In an X-ray stand, a curved arm slides between two milled cheeks, and small side rollers keep it centred. Each roller sits in a steel block whose 56 x 15 mm back faces the cheek, held by two M6 screws 38 mm apart on the centre line of that face; once the arm's running strips are glued in, a gap of 0.5 to 2.5 mm is left between block and cheek, and this part fills it so that the roller just clears its strip. The roller can press the block towards the cheek with up to 5 kN, along a line 14.5 mm to one side of that centre line, the room is dry but wiped with disinfectant, and 1,600 are needed a year.

The gap differs from roller to roller, so this has to be a flat piece that the fitter picks by thickness. I draw it at 1.5 mm, the middle of the range, and cut the same outline from other sheets. Stock sheets above 1 mm lie up to 0.5 mm apart, and one alone could leave the roller that much play. So I keep 0.5 to 1.0 mm in steps of 0.1, and 1.2, 1.5 and 2.0 mm: singly or in pairs they make up every 0.1 mm from 0.5 to 2.5 mm. A pair takes two pieces, so the year's 1,600 rollers can need up to 3,200.

Stainless 304 sheet needs no coating, which would only add an uncertain thickness. Laser cutting suits one outline in several gauges without a tool for each. The pieces are then tumbled, because a burr would hold the block off its seat.

The outline matches the block's back, 56 x 15 mm, so the full face carries. Less the holes that is about 770 mm², and 5 kN gives 6.5 MPa. Its lever of 14.5 mm adds about 35 MPa at one edge while the screws keep the joint closed. For that they must clamp with at least 11 kN each; M6 screws of class 12.9 can give up to about 17 kN, which adds 44 MPa. That makes at most about 86 MPa, and 304 yields above 200. Two 6.6 mm holes at 38 mm pass the M6 screws and leave 4.2 mm of metal on each side. The corners are rounded to 2 mm.

CAD program (FreeCAD, mm):

```python
"""Guide shim."""

import FreeCAD as App
import Part
from FreeCAD import Vector

GUIDE_L = 56
GUIDE_H = 15
GUIDE_BOLTS = 19
SHIM_T = 1.5  # 0.5 to 2.0, singly or in pairs, chosen at assembly, after the side races are bonded
CLEARANCE = {3: 3.4, 4: 4.5, 5: 5.5, 6: 6.6, 8: 9, 10: 11, 12: 13.5}
SIDES = {-1: "near", 1: "far"}

shim = Part.makeBox(GUIDE_L, GUIDE_H, SHIM_T, Vector(-GUIDE_L / 2, -GUIDE_H / 2, 0))
shim = shim.makeFillet(2, [e for e in shim.Edges if e.BoundBox.ZLength > SHIM_T / 2])
for s in SIDES:
    shim = shim.cut(Part.makeCylinder(CLEARANCE[6] / 2, SHIM_T + 2, Vector(s * GUIDE_BOLTS, 0, -1)))

result = shim
Part.show(result)
```
